In a small servo's gear train, this wheel takes the drive from one pinion and passes it to another on its own axis. At stall it carries 0.544 N m, in grease.

The driving pinion has 9 teeth, module 0.4, shift 0.45 and 4.7 mm outside diameter. It runs at 9.0 mm centres, and the ratio should be near 3.9. The centres are moulded in plastic and scatter a little, so the mesh mustn't bind.

The driven pinion is steel and turns the brass output gear. It has 11 teeth, module 0.5, shift 0.3, thinned by 0.03 mm for backlash. Its end can be turned down to a stub of 5.7 mm diameter, to whatever length you need, and has to turn with the wheel.

Height is short. Measured from the top of the output gear below, a bearing starts at 2.9 mm. The wheel floats 0.25 mm and may touch neither. The output shaft, 6.8 mm across, passes at 11.0 mm from the wheel's axis. Quantity: 50,000 a year.

The wheel has 35 teeth, for a ratio of 3.89. On a pitch radius of 7.0 mm the tooth force is 0.544 / 0.007 = 78 N.

Thickness decides the material. With 0.5 mm left free above and below, 1.9 mm remains. The root stress is 78 / (1.9 x 0.4) = 103 MPa, times about 3.6 for tooth form and notch: 370 MPa. A brass that yields at 220 would need 3.2 mm, more than the whole gap. So it is 16MnCr5, turned from bar, broached, hobbed and case-hardened.

Centres of 9.0 ask for a total shift of 0.54. The pinion has 0.45, so the wheel gets 0.09. Its teeth are thinned by 0.06 mm for the scatter. At 14.8 mm diameter it clears the output shaft by 0.2.

The hole is broached to the shape of the pinion's stub, so all 11 teeth act as keys. It is 0.03 mm tight on their tips.

The model, in CadQuery:

```python
"""Wheel 3. Z = 0 is its lower face, 0.5 mm above the top of the output gear."""

import math
import cadquery as cq

STAGE_3 = (0.4, (9, 0.45, 4.7), (35, 0.09, 14.8))
STAGE_4 = (0.5, (11, 0.3, 6.8), (33, -0.3, 17.0))
PRESSURE_ANGLE, BACKLASH, OUTPUT_BACKLASH = 20, 0.06, 0.03  # the fast stages have room for the scatter of their moulded centres
WHEEL_3_T = 1.9
STUB_3_D = 5.7
STEEL_PRESS = 0.03


def polar(r, degrees):
    return r * math.cos(math.radians(degrees)), r * math.sin(math.radians(degrees))


def pinion_of(stage):
    """Module, teeth, shift, outside diameter and thinning of a stage's pinion. The last stage's backlash comes off the steel, to spare the brass."""
    return stage[0], *stage[1], OUTPUT_BACKLASH if stage == STAGE_4 else 0


def wheel_of(stage):
    return stage[0], *stage[2], 0 if stage == STAGE_4 else BACKLASH


def tip_d(gear):
    return gear[3]


def root_d(gear):
    module, teeth, shift, _, _ = gear
    return module * (teeth - 2.5 + 2 * shift)


def half_tooth(gear, r):
    """Half the angle that an involute tooth spans at radius r, in degrees."""
    module, teeth, shift, _, thinning = gear
    a = math.radians(PRESSURE_ANGLE)
    at_r = math.acos(min(1, module * teeth / 2 * math.cos(a) / r))
    thickness = module * (math.pi / 2 + 2 * shift * math.tan(a)) - thinning
    return math.degrees(thickness / (module * teeth) + math.tan(a) - a - math.tan(at_r) + at_r)


def toothed(gear):
    """Section of a spur gear, with a tooth on +X."""
    module, teeth = gear[:2]
    root, tip = root_d(gear) / 2, tip_d(gear) / 2
    start = max(root, module * teeth / 2 * math.cos(math.radians(PRESSURE_ANGLE)))
    foot = start if start > root + 0.08 else root
    pitch = 360 / teeth

    def flank(r, side, mid=0):
        return polar(r, mid + side * half_tooth(gear, r))

    section = cq.Workplane("XY").moveTo(*flank(root, -1))
    for k in range(teeth):
        mid = k * pitch
        if foot > root:
            section = section.lineTo(*flank(foot, -1, mid))
        section = (
            section.threePointArc(flank((foot + tip) / 2, -1, mid), flank(tip, -1, mid))
            .threePointArc(polar(tip, mid), flank(tip, 1, mid))
            .threePointArc(flank((foot + tip) / 2, 1, mid), flank(foot, 1, mid))
        )
        if foot > root:
            section = section.lineTo(*flank(root, 1, mid))
        section = section.threePointArc(polar(root, mid + pitch / 2), flank(root, -1, mid + pitch))
    return section.close()


def stub_socket(gear, socket_d):
    """Corners of the broached hole that takes a pinion's stub: it fills the gaps, and is tight on the tips of the teeth."""
    teeth, root, tip = gear[1], root_d(gear) / 2, socket_d / 2
    flank = [(r, half_tooth(gear, r)) for r in (tip, (tip + root) / 2, root + 0.05)]
    tooth = [*((r, -a) for r, a in reversed(flank)), (tip, 0), *flank, (root, 180 / teeth)]
    return [polar(r, k * 360 / teeth + a) for k in range(teeth) for r, a in tooth]


stage = STAGE_3
thickness = WHEEL_3_T
pinion = pinion_of(STAGE_4)
socket_d = STUB_3_D - STEEL_PRESS

socket = cq.Workplane("XY").polyline(stub_socket(pinion, socket_d)).close().extrude(thickness)
wheel = toothed(wheel_of(stage)).extrude(thickness).cut(socket)

result = wheel
```
